A small dummy hatch with a shackle holder dresses the rear plate of a model tank; 1,000 a year.

1. The plate is flat and 4 mm thick, with two 2 mm holes 12 mm apart on a level line. Their midpoint is the datum.
2. Room on the plate, in mm from the datum: 11.5 to the left, 12 to the right, 14 up and 20 down.
3. The scale hatch is a rectangular frame with a raised, rounded lid and a bolt at each corner. The holder is a block between two cheeks at its upper edge, right of the middle.
4. It carries nothing, but must not come off or twist when a hand brushes it.
5. The plate behind it is crowded, so nothing may stand out on the inside.
6. Rain and dust; painted with the hull.

With no load and no room behind the plate, a screw would only add a hole and a tapping step. I give the hatch two cast pegs, 12 mm apart and 2.8 mm long, so they end inside the 4 mm plate. They fix its place and angle, and glue holds it.

It is an A380 die casting used as it leaves the die, after tumbling and paint; nothing is machined. So every feature must draw straight off the plate, with 2 degrees of draft on the blocks and cones for the bolts.

The frame is 18 x 16 mm and 2.2 mm high, with a lid 9 x 12 mm standing 2 mm above it. The holder's block is 6 mm high and its cheeks 8.5 mm. It overhangs the frame's upper edge, so I run it down to the plate, which supports it against a passing hand. It ends 12.8 mm above the datum, inside the room given.

CAD program (OpenSCAD, mm):

```openscad
// Hatch.

$fn = 96;

DRAFT = 2;  // on die castings
HATCH = [18, 16, 2.2];
HATCH_LID = [9, 12, 2];
HOLDER_AT = [3, 10];
HOLDER = [7, 5, 6];
HOLDER_CHEEK = [2, 5.6, 8.5];
HOLDER_CHEEK_X = 2.8;
PEG = [2, 2.8];  // locates a fitting in the plate

// A drafted block on a level.
module pad(length, width, level, height, at = [0, 0], corner = 0) {
    inset = height * tan(DRAFT);
    translate([at[0], at[1], level])
        if (corner > 0)
            hull()
                for (x = [-1, 1], y = [-1, 1])
                    translate([x * (length / 2 - corner), y * (width / 2 - corner), 0])
                        cylinder(h = height, r1 = corner, r2 = corner - inset);
        else
            linear_extrude(height = height, scale = [1 - 2 * inset / length, 1 - 2 * inset / width])
                square([length, width], center = true);
}

module pegs(places) {
    for (p = places)
        translate([p[0], p[1], -PEG[1]])
            cylinder(h = PEG[1], r1 = PEG[0] / 2 - 0.1, r2 = PEG[0] / 2 - 0.03);
}

HATCH_PEGS = [[-6, 0], [6, 0]];

length = HATCH[0];
width = HATCH[1];
height = HATCH[2];

union() {
    pad(length, width, 0, height, corner = 1.5);
    pad(HATCH_LID[0], HATCH_LID[1], height, HATCH_LID[2], corner = 4);
    for (x = [-1, 1], y = [-1, 1])
        translate([x * (length - 4) / 2, y * (width - 4) / 2, height - 0.2])
            cylinder(h = 1.5, r1 = 1.2, r2 = 0.9);
    pad(HOLDER[0], HOLDER[1], 0, HOLDER[2], HOLDER_AT, 1);  // shackle holder
    for (way = [-1, 1])
        pad(HOLDER_CHEEK[0], HOLDER_CHEEK[1], 0, HOLDER_CHEEK[2],
            [HOLDER_AT[0] + way * HOLDER_CHEEK_X, HOLDER_AT[1]]);
    pegs(HATCH_PEGS);
}
```
